A hot vacuum pump needs a permanent warning on its round body, where the service fitter sees it.
- It lies on a curved bracket of 66 mm outer radius, made of 1 mm sheet, with 4 mm of air between it and the pump's wall.
- The bracket has four pilot holes for 2.2 × 4.5 mm tapping screws with 4.2 mm heads. They are at ±24° round the curve and ±11.5 mm in height from the centre.
- The screw tips must stay off the wall behind.
- The warning needs a clear field at least 50 mm wide and 28 mm high between the screw heads.
- Surroundings: up to 220 °C, silicone oil, cleaning solvent.
- 200 a year, one per pump.

Heat and solvent rule out a printed label, so this is a bare stainless plate that can be marked permanently.

At 0.5 mm it rolls easily to the bracket's 66 mm radius and takes little of the screw's length. A 4.5 mm screw passes 0.5 mm of plate and 1 mm of bracket and sticks out 3 mm behind, 1 mm short of the wall.

The plate covers 54° of arc, about 62 mm, and is 30 mm high. Its edges lie 3.5 mm from the screw centres, so 1.4 mm of metal shows outside each head. Between the heads about 51 mm is free for the warning.

The holes are 2.6 mm for 2.2 mm screws. That play takes up small errors between the rolled plate and the rolled bracket. The blank is laser-cut with its holes, rolled, then tumbled, so that no sharp edge is left for the fitter's hands.

The part in CadQuery (millimetres):

```python
"""Caution plate."""

from math import radians
import cadquery as cq

PLATE_R = 66
PLATE_T = 0.5
PLATE_MARGIN = 3.5
PLATE_HOLE = 2.6
CAUTION = (54, 30)


def pierce(body, d, z, angles, depth=6):
    """Cut radial holes through a round wall, at z above and below the middle."""
    holes = (
        cq.Workplane("YZ", origin=(PLATE_R + PLATE_T - depth, 0, 0))
        .pushPoints([(0, -z), (0, z)])
        .circle(d / 2)
        .extrude(2 * depth)
    )
    for angle in angles:
        body = body.cut(holes.rotate((0, 0, 0), (0, 0, 1), angle))
    return body


def curved_plate(arc, height):
    plate = (
        cq.Workplane("XZ")
        .moveTo(PLATE_R + PLATE_T / 2, 0)
        .rect(PLATE_T, height)
        .revolve(arc, (0, 0, 0), (0, 1, 0))
        .rotate((0, 0, 0), (0, 0, 1), -arc / 2)
    )
    angle = arc / 2 - PLATE_MARGIN / radians(PLATE_R)
    return pierce(plate, PLATE_HOLE, height / 2 - PLATE_MARGIN, (-angle, angle))


result = curved_plate(*CAUTION)
```
